This is the body of a small electric linear actuator in a robot hand, 3,000 a year, which must hold against a push of 1,790 N, and itself push and pull with 860 N, while the next actuator sits as near as 18.4 mm beside it at the rear pivot. Along the screw's axis from the rear pivot, a rear cover seats at 6.1 mm with two M1.6 screws; two gears (12 and 14 mm over the tips, 12 mm between centres) run up to 10.1 mm; an M10x0.5 ring, a push bearing under 9.5 mm across, the screw's collar and a 9 x 4 mm pull bearing fill 10.1 to 22.3 mm; and a 7.95 mm nut with two 2.92 mm round lugs, 8.8 mm apart, travels 11 mm from 23.5 mm to a pressed 8 x 4 mm bush, behind an end cap on two M1.6 screws. A 13 x 32 mm motor with a 5 mm pilot and two M1.6 threads 9 mm apart lies parallel on the second gear's axis, and a 14 x 29.4 mm circuit board, on two M1.6 screws on the opposite side, reads the nut's position through a sprung contact, which slides on a 0.5 mm strip glued under the board and soldered to it by three tabs.

Everything here depends on bores in line, so I mill the housing from one piece of 6061-T6, working from its two ends and then the board's side.

The gear case is 6.5 mm deep and follows both gears, 15.8 mm at its widest, which leaves room to the next actuator. A 2.5 mm floor carries the motor. From there a tube 14 mm wide and 10.75 mm thick runs to 42.5 mm.

The push enters through the ring's thread, inside the case, and goes straight back to the cover. The tube sees the pull, and the nut's stop against the bush, each 860 N at most. Its wall may therefore be as thin as 0.6 mm round the push bearing, and 0.35 mm over the last millimetre of the ring's thread: the section there is about 70 mm², and 860 / 70 = 12 MPa.

One 8 mm bore serves nut and bush. Two 3 mm bores beside it guide the lugs, which take the screw's torque, and leave 1.1 mm of wall. A slot 4 mm wide lets the contact travel. Two raised lands hold the board 0.6 mm clear of the metal.

The part in build123d (millimetres):

```python
"""Drive housing."""

import math
from build123d import *

PLAY = 0.05  # the pull bearing's seat is bored this much over the bearing
LEAD_IN = 0.3
PITCH = {1.6: 0.35, 2: 0.4, 2.5: 0.45, 3: 0.5, 4: 0.9, 8: 1, 10: 0.5}  # 4 is the lead screw, whose lead angle of 4.8 degrees still locks itself
CLEAR = {1.6: 1.8, 2: 2.3, 2.5: 2.7, 3: 3.4}
MODULE = 0.5
PINION_TEETH = 22
WHEEL_TEETH = 26
MOTOR_Y = -MODULE * (PINION_TEETH + WHEEL_TEETH) / 2
CASE_W, CASE_BULGE, CASE_WAIST, TIP_ROOM = 14, 15.8, (-8.5, 10), 0.25  # the case bulges round the screw's gear, from a hollow at this y and of this radius
CASE_Z = 6.1
CELL_SCREWS = [(5.8, -6.4), (-6.4, 5.8)]
CELL_THREAD = 4.5
GEAR_FLOOR, MOTOR_Z, NOSE_Z = 10.1, 12.6, 42.5
BORE = 8
RING_D = 10
RING_L = 2.7
RING_THREAD = 3.5
THRUST_W = 4
THRUST_Z, THRUST_BORE = GEAR_FLOOR + RING_L, RING_D - PITCH[RING_D]
PULL_D = 9
PULL_W = 4
PULL_SEAT = 1.5
SCREW_WAY = 4.4
TUBE_FRONT, TUBE_BACK, BOARD_SEAT, BOARD_LAND, BOARD_THREAD = -5.35, 5.4, 6, 1.6, 2.9
CAP_SCREWS = [(5.3, 3.1), (-5.3, -3.1)]
CAP_THREAD = 4.6
MOTOR_PILOT = 5
MOTOR_HOLES = 4.5
MOTOR_HEAD_D = 2.8
MOTOR_HEAD_ROOM = 1
SCREW_COLLAR = 1.5
COLLAR_Z = THRUST_Z + THRUST_W
PULL_Z = COLLAR_Z + SCREW_COLLAR
WALL_Z = PULL_Z + PULL_W
NUT_Z = 23.5
GUIDE_X = 4.4
GUIDE_D = 3
WIPER_WAY = 4
WIPER_WAY_ENDS = (25.8, 36.2)
TAB_Z = 23.6
TAB_ROOM = 0.5
DRIVE_BOARD_Z = 27.7
DRIVE_BOARD_HOLES = [(5.2, -12.6), (-5.2, 12.6)]


def turned(p, angle):
    c, s = math.cos(math.radians(angle)), math.sin(math.radians(angle))
    return (p[0] * c - p[1] * s, p[0] * s + p[1] * c)


def plus(p, q):
    return (p[0] + q[0], p[1] + q[1])


Y = Vector(0, 1, 0)
Z = Vector(0, 0, 1)


def front(y=0):
    return Plane.XZ.offset(-y)


def level(z=0):
    return Plane.XY.offset(z)


def outline(plane, corners):
    """A polygon; a third number rounds that corner."""
    with BuildSketch(plane) as sketch:
        Polygon(*[c[:2] for c in corners], align=None)
        for a, b, *radius in corners:
            if radius and radius[0]:
                fillet(sketch.vertices().sort_by_distance((a, b, 0))[0], radius[0])
    return sketch.sketch


def corners_of(a0, a1, b0, b1):
    return [(a0, b0), (a1, b0), (a1, b1), (a0, b1)]


def oblong(plane, a0, a1, b0, b1, radius=0):
    return outline(plane, [(*p, radius) for p in corners_of(a0, a1, b0, b1)])


def belt(plane, wheels):
    """The outline that runs anticlockwise round circles (a, b, radius); a negative radius is a hollow."""
    runs = []
    for (a0, b0, r0), (a1, b1, r1) in zip(wheels, wheels[1:] + wheels[:1]):
        way = math.degrees(math.atan2(b1 - b0, a1 - a0) + math.asin((r0 - r1) / math.hypot(a1 - a0, b1 - b0)))
        runs.append((plus((a0, b0), turned((0, -r0), way)), plus((a1, b1), turned((0, -r1), way)), turned((1, 0), way)))
    with BuildSketch(plane) as sketch:
        with BuildLine():
            for (start, end, way), (after, _, _) in zip(runs, runs[1:] + runs[:1]):
                Line(start, end)
                if math.dist(end, after) > 1e-6:
                    TangentArc(end, after, tangent=way)
        make_face()
    return sketch.sketch


def spun(at, along, steps):
    """A round solid through (diameter, distance) steps along an axis."""
    points = [(0, 0, steps[0][1]), *((d / 2, 0, s) for d, s in steps if d), (0, 0, steps[-1][1])]
    points = [p for p, q in zip(points, points[1:] + points[:1]) if p != q]
    return Solid.revolve(Face(Wire.make_polygon(points)), 360, Axis.Z).moved(Plane(at, z_dir=along).location)


def turn(steps, at=(0, 0, 0), along=Z, mode=Mode.ADD):
    add(spun(at, along, steps), mode=mode)


def hole(at, along, d, depth, lead=0, far=0):
    """A hole from its mouth inward, with lead-ins at the mouth and the far end."""
    turn([(d + 2 * lead, 0), (d, lead), (d, depth - far), (d + 2 * far, depth)], at, along, Mode.SUBTRACT)


def tapped(at, along, d, depth):
    """A blind tapped hole, drilled two pitches deeper than its thread."""
    core, drilled = d - PITCH[d], depth + 2 * PITCH[d]
    turn([(d, 0), (d, depth), (core, depth), (core, drilled), (0, drilled + 0.18 * core)], at, along, Mode.SUBTRACT)


def case_outline(z):
    r, (x, y), (waist, hollow) = CASE_BULGE / 2, CELL_SCREWS[1], CASE_WAIST
    half = [(CASE_W / 2 + hollow, waist, -hollow), (0, 0, r), (-x, y, r + x)]
    return belt(level(z), [(0, MOTOR_Y, CASE_W / 2), *half, (0, 0, r), *((-a, b, c) for a, b, c in reversed(half))])


def tip_d(teeth):
    return MODULE * (teeth + 2)


def gear_room(z, less=0):
    """Two circles, one round each gear, blended at the waist."""
    with BuildSketch(level(z)) as sketch:
        for y, teeth in ((0, WHEEL_TEETH), (MOTOR_Y, PINION_TEETH)):
            with Locations((0, y)):
                Circle(tip_d(teeth) / 2 + TIP_ROOM - less)
        fillet([v for v in sketch.vertices() if abs(v.Y - MOTOR_Y / 2) < 2], 1.2 + less)
    return sketch.sketch


half, seat = CASE_W / 2, WALL_Z - PULL_SEAT
with BuildPart() as housing:
    extrude(case_outline(CASE_Z), amount=MOTOR_Z - CASE_Z)
    extrude(oblong(level(MOTOR_Z), -half, half, TUBE_FRONT, TUBE_BACK), amount=NOSE_Z - MOTOR_Z)
    # two lands hold the board clear of the metal
    for (x, z), end in zip(DRIVE_BOARD_HOLES, (MOTOR_Z, NOSE_Z)):
        edge, inner, free = math.copysign(half, x), x - math.copysign(BOARD_LAND, x), DRIVE_BOARD_Z + z - math.copysign(BOARD_LAND, z)
        extrude(outline(front(TUBE_BACK), [(edge, end), (inner, end), (inner, free, BOARD_LAND), (edge, free)]), amount=BOARD_SEAT - TUBE_BACK, dir=Y)
        tapped((x, BOARD_SEAT, DRIVE_BOARD_Z + z), -Y, 1.6, BOARD_THREAD)
    extrude(gear_room(CASE_Z), amount=GEAR_FLOOR - CASE_Z, mode=Mode.SUBTRACT)
    # from the rear: the ring's thread, the room for both thrust bearings and the screw's collar, and the seat of the one for the pull
    turn([(RING_D, GEAR_FLOOR), (RING_D, GEAR_FLOOR + RING_THREAD), (THRUST_BORE, GEAR_FLOOR + RING_THREAD), (THRUST_BORE, seat), (PULL_D + PLAY, seat + 0.1),
          (PULL_D + PLAY, WALL_Z), (SCREW_WAY, WALL_Z), (SCREW_WAY, NUT_Z)], mode=Mode.SUBTRACT)
    # one bore for the nut and the nose bush, and a guide for each of the nut's lugs
    hole((0, 0, NOSE_Z), -Z, BORE, NOSE_Z - NUT_Z, LEAD_IN)
    for x in (-GUIDE_X, GUIDE_X):
        hole((x, 0, NOSE_Z), -Z, GUIDE_D, NOSE_Z - NUT_Z, LEAD_IN)
    hole((0, MOTOR_Y, MOTOR_Z), -Z, MOTOR_PILOT, MOTOR_Z - GEAR_FLOOR)
    for x in (-MOTOR_HOLES, MOTOR_HOLES):
        turn([(MOTOR_HEAD_D, 0), (MOTOR_HEAD_D, MOTOR_HEAD_ROOM), (CLEAR[1.6], MOTOR_HEAD_ROOM), (CLEAR[1.6], MOTOR_Z - GEAR_FLOOR)], (x, MOTOR_Y, GEAR_FLOOR), mode=Mode.SUBTRACT)
    for x, y in CELL_SCREWS:
        tapped((x, y, CASE_Z), Z, 1.6, CELL_THREAD)
    for x, y in CAP_SCREWS:
        tapped((x, y, NOSE_Z), -Z, 1.6, CAP_THREAD)
    # the wiper runs free in this window, and the strip's tabs stand over a recess at its end
    for start, deep in ((WIPER_WAY_ENDS[0], TUBE_BACK), (TAB_Z + TAB_ROOM, TAB_ROOM)):
        with BuildSketch(front(TUBE_BACK)):
            SlotCenterPoint((0, (start + WIPER_WAY_ENDS[1]) / 2), (0, WIPER_WAY_ENDS[1]), WIPER_WAY)
        extrude(amount=deep, mode=Mode.SUBTRACT)

result = housing.part
```
